- The moving post of a vehicle's lift: it joins the guided carriage below the deck to the tooling above.
- Datum: the carriage's top face, on the lift's axis. The tooling's underside is at 285 mm.
- At each end: six M8 screws on a 200 mm circle, which reach 15 mm in, and two 8 x 20 dowels on the same circle, which stand out 8 mm.
- A rod wiper for 220 mm touches it 239 mm up when lowered. The ram travels from 10 mm below that position to 210 above it. Nothing else may touch; the openings round it are 228 mm or more.
- Inside, a 50 mm ball nut stands 28 mm up, and a 32 mm screw reaches 257 mm.
- 1,000 kg, up to 150 mm off the axis: 9.8 kN and 1,470 N m.
- Dusty factory air. 100 a year.

The wiper fixes the outside at 220 mm, and the screw circle fixes the wall. With a 180 mm bore the wall is 20 mm thick, and each M8 thread has at least 5.5 mm of metal on both sides. Strength then follows by itself: 1,470 N m on a section modulus of 577,000 mm³ is 2.5 N/mm². So aluminium is enough, and it keeps the lifted mass down.

I turn it from thick 6061-T6 tube and hard-anodise it, because the wiper rubs dust along it. The lowest 22 mm are relieved to 219 mm. At the top of travel the wiper is still 29 mm up, so it never reaches that step.

Both ends have six M8 threads, 22 mm deep for screws that enter 15. The dowel holes are 7.97 mm, to grip an 8 mm dowel, and 14 mm deep before the drill's point. A dowel sunk 12 mm stands out the 8 mm asked for. Threads and dowel holes are plugged while the ram is anodised: a 0.05 mm layer grows by half its thickness into a hole all round, and would leave the dowel holes at 7.92 mm.

The part in FreeCAD (millimetres):

```python
"""Ram."""

import math
import FreeCAD as App
import Part
from FreeCAD import Vector

PITCH = {3: 0.5, 4: 0.7, 5: 0.8, 6: 1, 8: 1.25, 10: 1.5}
TAP_DRILL = {3: 2.5, 4: 3.3, 5: 4.2, 6: 5, 8: 6.8, 10: 8.5}
RAM_D = 220
RAM_PCD = 200
RAM_BORE = 180
RAM_FOOT = 22
OVERTRAVEL = 10
BUFFER = (56, 6)
DOWEL_D = 8
DOWEL_SINK = 12
DOWEL_TIGHT = 7.97
BED_Z = 130
BED_T = 20
GUIDE_L = 107
BED_TOP = BED_Z + BED_T
RAM_Z = BED_TOP + BUFFER[1] + OVERTRAVEL + GUIDE_L
BASE_Z = 578
SPREADER = (600, 300, 20)  # the tooling's lowest plate, on top of the ram
RAM_TOP = BASE_Z - SPREADER[2]
UP = Vector(0, 0, 1)
DOWN = Vector(0, 0, -1)


def polar(diameter, angles):
    return [(diameter / 2 * math.cos(math.radians(a)), diameter / 2 * math.sin(math.radians(a))) for a in angles]


def circle(diameter, count, start=0):
    return polar(diameter, [start + 360 * k / count for k in range(count)])


def blind_threads(points, z, thread, depth, way=UP):
    """Tapped holes, drilled four pitches deeper."""
    holes = []
    for x, y in points:
        mouth = Vector(x, y, z)
        holes.append(Part.makeCylinder(thread / 2, depth, mouth, way * -1))
        holes.append(Part.makeCylinder(TAP_DRILL[thread] / 2, depth + 4 * PITCH[thread], mouth, way * -1))
    return holes


def section(*points):
    """Half the section of a round piece, as diameter and height."""
    corners = [Vector(d / 2, 0, z) for d, z in points]
    return Part.Face(Part.makePolygon(corners + corners[:1]))


RAM_HOLES = circle(RAM_PCD, 6, 30)
DOWEL_HOLES = circle(RAM_PCD, 2)
RAM_L = RAM_TOP - RAM_Z

ram = section((RAM_BORE, 0), (RAM_D - 3, 0), (RAM_D - 1, 1), (RAM_D - 1, RAM_FOOT), (RAM_D, RAM_FOOT), (RAM_D, RAM_L - 1), (RAM_D - 2, RAM_L), (RAM_BORE, RAM_L)).revolve(Vector(0, 0, 0), UP, 360)
holes = blind_threads(RAM_HOLES, RAM_L, 8, 22)
holes += blind_threads(RAM_HOLES, 0, 8, 22, DOWN)
for x, y in DOWEL_HOLES:
    for z, way in ((0, UP), (RAM_L, DOWN)):
        mouth = Vector(x, y, z)
        holes.append(Part.makeCylinder(DOWEL_TIGHT / 2, DOWEL_SINK + 2, mouth, way))
        # the drill's point
        holes.append(Part.makeCone(DOWEL_TIGHT / 2, 0, 0.3 * DOWEL_D, mouth + way * (DOWEL_SINK + 2), way))
ram = ram.cut(holes).removeSplitter()

result = ram
Part.show(result)
```
